Here's a small but fussy one: the part that presses a mist disc onto a water tank, between two rubber rings, without choking the mist.

Datum: the tank's flat front, on the disc's axis, z pointing forward. The rings are 18.6 mm across. Each touches on a narrow bead of 14 mm diameter; the stack is 2.9 mm high when free and seals when it is held at 2.4, which takes about 20 N. The disc's open middle is 8 mm wide. A flat tail with its contacts, 3.6 mm wide, leaves upward at mid height, out to 13 mm radius. The tank has pilot holes for 2.3 mm tapping screws at 13.3 mm to the left and right. A nozzle tube with an 11 mm bore ends at z = 3.8, and drips should run into it.

It stays wet in use. 100,000 a year.

The squeeze must not depend on how hard someone drives the screws. So the clamp is a cup whose rim lands on the tank, with a pocket exactly 2.4 mm deep for the rings. It is moulded in ABS, which doesn't mind water.

The pocket is 19.2 mm across. The front wall is 1.3 mm thick and bears on the bead through its full ring. Its hole starts at 9 mm, clear of the disc's opening, and flares at 30 degrees to about 10.6, just inside the nozzle's bore, with 0.1 mm between the two. A notch 4.4 mm wide lets the tail out.

Two ears, 5.2 mm wide and 1.4 thick, take the screws. With 10 N each, 2.5 mm from the cup, they see about 25 / 1.7 = 15 MPa. ABS will creep a little under that, so some squeeze is lost, and the seal is to be tested after ageing.

The model, in CadQuery:

```python
"""Disc clamp. About z, which points ahead; its rim lies on z = 0."""

import math
import cadquery as cq

SIDES = (1, -1)
CLEAR = 2.6
NOZZLE_D = 12.5
SEAL_D = 18.6
SEAL_ROOM = 2.4
CLAMP_D, CLAMP_T, CLAMP_EAR, CLAMP_SCREW_X = 21.6, 1.3, 1.4, 13.3


def tan(angle):
    return math.tan(math.radians(angle))


def post(root, tip, d, draft):
    """A round post or core pin about z, d across at its tip and wider toward its root."""
    length = abs(tip - root)
    way = cq.Vector(0, 0, math.copysign(1, tip - root))
    return cq.Workplane(obj=cq.Solid.makeCone(d / 2 + length * tan(draft), d / 2, length, cq.Vector(0, 0, root), way))


top = SEAL_ROOM + CLAMP_T

ears = (
    cq.Workplane("XY")
    .sketch()
    .rect(2 * (CLAMP_SCREW_X + 2.6), 5.2)
    .vertices()
    .fillet(2.4)
    .finalize()
    .extrude(CLAMP_EAR, taper=1)
)
notch = cq.Workplane("XY", origin=(0, 10.5, -1)).rect(4.4, 5).extrude(SEAL_ROOM + 1, taper=1)
screws = (
    cq.Workplane("XY", origin=(0, 0, -1))
    .pushPoints([(s * CLAMP_SCREW_X, 0) for s in SIDES])
    .circle(CLEAR / 2)
    .extrude(4)
)

clamp = (
    post(0, top, CLAMP_D - 0.1, 1)
    .union(ears)
    .cut(post(-1, SEAL_ROOM, SEAL_D + 0.6, 1))
    .cut(post(top + 1, SEAL_ROOM - 0.1, NOZZLE_D - 3.5, 30))
    .cut(notch)
    .cut(screws)
)

result = clamp
```
